Five gas lines of a CO2 incubator leave the chamber through its back wall, so 15,000 connectors are needed a year to carry CO2 at up to 3 L/min, or a 1 L/min air sample driven by only some 20 Pa (an estimate), all near atmospheric pressure at 37 °C and 95 % humidity. Measured from the outer face of the 0.8 mm stainless wall, which has a 6 mm hole for each line, the way leads through 12 mm bores in foam to a steel bulkhead whose rear face is 36.2 mm away; a rubber grommet there seals on an 8 mm round and stands 1.5 mm proud. Behind it a silicone hose of 4 mm bore is pushed on by hand without a clamp, the wall joint must be gas-tight, and nothing may stand more than 2 mm into the chamber, where a fan turns.

The connector has to bridge two walls, seal at both and take a hose by hand. It is turned from 8 × 2 mm tube in 304, which welds to the stainless wall and bears the wet gas; bore and outside stay as drawn, and only the ends are cut.

A 5.9 mm spigot, 1.5 mm long, enters the wall's hole and stands 0.7 mm inside, while the shoulder sets the depth for the weld. The 8 mm body is 37.7 mm long and ends level with the grommet's rim, so the hose is pushed on in the open bay.

The hose end has a 4.9 mm neck and a 5.4 mm barb, which stretch the 4 mm hose enough to hold it without a clamp. The barb tapers to 4.6 mm to start the hose, and the body's shoulder stops it. At 1 L/min the 51 mm of 4 mm bore loses about 2.6 Pa (128 μLQ / πd⁴). The sample passes two connectors, out to the sensor and back, so they take about 5 Pa, a quarter of the 20 Pa, and leave some 15 Pa for the hoses, the sensor and the losses where the air enters and leaves.

The part in build123d (millimetres):

```python
"""Nipple."""

from build123d import *

S = 0.8
BAY_Y = 565
CH_D = 523
CH_Y = 5
CH_BACK = CH_Y + CH_D
NIPPLE_D, NIPPLE_BORE, NIPPLE_SPIGOT, NIPPLE_L = 8, 4, 6, BAY_Y + 1.5 - CH_BACK - S
NIPPLE = [(NIPPLE_BORE / 2, -1.5), (NIPPLE_SPIGOT / 2 - 0.05, -1.5), (NIPPLE_SPIGOT / 2 - 0.05, 0), (NIPPLE_D / 2, 0),
          *((r, NIPPLE_L + z) for r, z in ((NIPPLE_D / 2, 0), (2.45, 0), (2.45, 8), (2.7, 8), (2.3, 12), (NIPPLE_BORE / 2, 12)))]
profile = NIPPLE

with BuildPart() as part:
    with BuildSketch(Plane.XZ):
        Polygon(*profile, align=None)
    revolve(axis=Axis.Z)

result = part.part
```
